- Presses up under a table to hold a yarn winder; tables are 15 to 45 mm thick.
- Datum: the axis of the upright steel rod it slides on, 15 mm outside the table's edge. The rod is 5.3 mm across, with an M6 thread on its lower part.
- From below: a wing nut and a 12 mm washer push it up with 330 N, and may stay tight for weeks. For the thread to reach, the washer must bear 20 to 31 mm below the table's underside.
- Above the table, the winder's nearest feet stand 22.5 mm inward of the datum; the grip must act further in than that.
- The table's apron may begin 55 mm inward.
- Pad: self-adhesive rubber, 16 × 14 × 1.5 mm.
- When the nut is loosened, it should drop by its own weight.
- 100,000 a year.

Here the load is off to one side: the pad sits 27.5 mm from the rod, 5 mm inside the feet. The jaw therefore cocks on the rod, and a sleeve 33.5 mm long takes the moment. Its bore is 6.1 mm at the waist, to slide over the M6 thread. Above the plate it flares by 2.5° a side, so that the tilted rod bears along the wall and not on the rim. The pad's seat is set 3° off level, and comes flat as the parts give.

The arm is a 2 mm plate over a gusset 20 mm deep, cored to two webs, 3.4 to 3.8 mm thick. Bending there is about 11 MPa.

It is a moulding in PA6 with 30% glass, drawn along the sleeve, with two pins that meet at the waist.

The sleeve is the weak point, and decides the material. In ABS and 11 mm across, it would carry an estimated 41 MPa against a yield of 42 to 45. It would creep if left tight, and the brief lets it stay tight for weeks. Under a lasting load ABS should stay below about a third of its yield, some 14 MPa; such a sleeve has three times that. The jaw is therefore of PA6 with 30% glass, and the sleeve is 13 mm across, with the gusset 10.8 mm wide. Against 11 mm, that raises the sleeve's section modulus from about 116 to 204 mm³, and brings the stress down to about 23 MPa. Even damp, this PA6 breaks only at about 100 MPa, and by the same rule of a third can bear some 33 for long. ABS would take a sleeve some 16 mm across, whose 5 mm walls would sink and hold voids; at 13 mm they are 3.3 mm.

The model, in CadQuery:

```python
"""Jaw."""

from math import radians, tan
import cadquery as cq

WALL = 2
DRAFT = 0.6
JAW_REACH = 42
JAW_W = 24
JAW_TIP_W = 17
JAW_SLEEVE_D = 13  # for PA6 with 30% glass; ABS would creep
JAW_BORE = 6.1
JAW_UP, JAW_DOWN, JAW_HEEL, JAW_R = 9, 24.5, 3, 5
GUSSET_L, GUSSET_W, GUSSET_H, GUSSET_TIP_H, GUSSET_FLAT, GUSSET_ROOT_R = 40, 10.8, 20, 7.5, 19.5, 1
JAW_WAIST, JAW_CORE_W = -10, 3.2  # where the bore is narrowest, and the gap between the webs
JAW_FLARE = 2.5  # above the plate the bore opens at this angle, so that the cocked rod bears along it and not on the rim
FENCE_X, FENCE_T, FENCE_W, RIDGES, RIDGE_X, RIDGE_PITCH = -6, 2.6, 21, 4, -10, 1.8
PAD_X = -27.5
PAD_L = 16
PAD_W = 14
PAD_SEAT = 0.6
PAD_SEAT_R = 1.5
TOE_IN = 3  # the pad comes flat on the table as jaw and rod give
ON_JAW = cq.Location((PAD_X, 0, PAD_SEAT), (0, TOE_IN, 0))


def turned(*profile):
    """A solid of revolution about z, through (r, z)."""
    return cq.Workplane("XZ").polyline(profile).close().revolve(360, (0, 0, 0), (0, 1, 0))


def post(d, z0, z1, taper=0):
    """A round post from z0 to z1, d across at z0; it narrows by taper degrees."""
    return turned((0, z0), (d / 2, z0), (d / 2 - abs(z1 - z0) * tan(radians(taper)), z1), (0, z1))


tip = -JAW_REACH
gusset = (
    cq.Workplane(origin=(-GUSSET_L, 0, 0))
    .rect(GUSSET_L, GUSSET_W, centered=(False, True))
    .extrude(-GUSSET_H, taper=DRAFT)
)
core = (  # cored to two webs
    cq.Workplane(origin=(-(GUSSET_L + JAW_SLEEVE_D / 2) / 2, 0, -WALL))
    .slot2D(GUSSET_L - JAW_SLEEVE_D / 2 - 2 * WALL, JAW_CORE_W)
    .extrude(-GUSSET_H, taper=-DRAFT)
)
slope = (
    cq.Workplane("XZ")
    .polyline([(-GUSSET_L, -GUSSET_TIP_H), (-GUSSET_L, -GUSSET_H), (-GUSSET_FLAT, -GUSSET_H)])
    .close()
    .extrude(JAW_W, both=True)
)
plate = (
    cq.Workplane()
    .polyline([(tip, -JAW_TIP_W / 2), (JAW_HEEL, -JAW_W / 2), (JAW_HEEL, JAW_W / 2), (tip, JAW_TIP_W / 2)])
    .close()
    .extrude(-WALL)
    .edges("|Z")
    .fillet(JAW_R)
)
jaw = (
    gusset.cut(core)
    .cut(slope)
    .union(plate)
    .union(post(JAW_SLEEVE_D, 0, JAW_UP, DRAFT))
    .union(post(JAW_SLEEVE_D, 0, -JAW_DOWN, DRAFT))
)

# the root of the gusset's flat, round the sleeve
jaw = jaw.edges(
    cq.selectors.BoxSelector((-JAW_SLEEVE_D / 2, -1, -GUSSET_H - 0.1), (-1, 1, -GUSSET_H + 0.1))
).fillet(GUSSET_ROOT_R)

fence = cq.Workplane(origin=(FENCE_X, 0, 0)).rect(FENCE_T, FENCE_W).extrude(JAW_UP, taper=DRAFT)

# the pad's seat
seat_outline = (
    cq.Workplane(cq.Plane(ON_JAW))
    .rect(PAD_L + 2 - 2 * PAD_SEAT_R, PAD_W + 2 - 2 * PAD_SEAT_R)
    .offset2D(PAD_SEAT_R)
    .val()
)
seat = cq.Workplane(obj=cq.Solid.extrudeLinear(seat_outline, [], cq.Vector(0, 0, -(PAD_SEAT + 1))))

ridges = (  # grip ridges
    cq.Workplane()
    .pushPoints([(RIDGE_X - k * RIDGE_PITCH, 0) for k in range(RIDGES)])
    .rect(0.8, PAD_W + 2)
    .extrude(PAD_SEAT)
)

result = (
    jaw.union(fence)
    .union(seat)
    .union(ridges)
    .cut(post(JAW_BORE, JAW_WAIST, 0, -DRAFT))
    .cut(post(JAW_BORE - 2 * JAW_WAIST * tan(radians(DRAFT)), 0, JAW_UP, -JAW_FLARE))
    .cut(post(JAW_BORE, JAW_WAIST, -JAW_DOWN, -DRAFT))
)
```
